When a contactor rated for 80 A at 400 V opens under load, an arc burns between a fixed and a moving contact tip, each 9 mm square; this plate, one of three stacked at every break, has to pull the arc off the tips, split it and cool it. It slides into two facing grooves of an insulating chute, at least 17.1 mm apart at their bottoms, 1.1 mm high and 1.4 mm deep, which run from 12.5 to 25.1 mm out from the middle of the moving bridge. The tips are centred 13 mm out, and the bridge with its tip, 10 mm wide and ending at 18 mm, travels up and down through the plate's level without touching it. With 18 in each contactor, 1.8 million are needed a year, for use in a dry cabinet.

The plate has to be magnetic, because an arc's own field draws it toward steel. Plain low-carbon sheet does that, and at 1.8 million a year it is stamped flat in one outline and zinc plated against rust.

At 17 × 12.4 × 1 mm it slides freely in the chute's grooves. The notch is open toward the bridge and 14 mm wide, so the 10 mm bridge passes with 2 mm on each side. Steel then surrounds the outer half of the tips on three sides.

Past the end of the bridge the notch narrows to a rounded V, 22 mm out from the bridge's middle. The arc is drawn into the V, away from the tips, and onto the solid steel behind it, which is about 3 mm deep at its narrowest.

The two legs are 1.5 mm wide and lie mostly in the 1.4 mm grooves, so they hold the plate without taking room from the bridge.

The model, in build123d:

```python
"""Arc plate."""

from build123d import *

ARC_T = 1
ARC_W = 17
ARC_Y = (12.6, 25)
ARC_NOTCH = 14
ARC_V = (18.3, 22)

with BuildPart() as plate:  # its notch draws the arc off the tips and into the stack
    with BuildSketch() as flat:
        with Locations((0, sum(ARC_Y) / 2)):
            RectangleRounded(ARC_W, ARC_Y[1] - ARC_Y[0], 0.5)
        Polygon((ARC_NOTCH / 2, 0), (ARC_NOTCH / 2, ARC_V[0]), (0, ARC_V[1]), (-ARC_NOTCH / 2, ARC_V[0]), (-ARC_NOTCH / 2, 0), align=None, mode=Mode.SUBTRACT)
        fillet([v for v in flat.vertices() if ARC_V[0] - 1 < v.Y < ARC_V[1] + 1], 1)
    extrude(amount=ARC_T)

result = plate.part
```
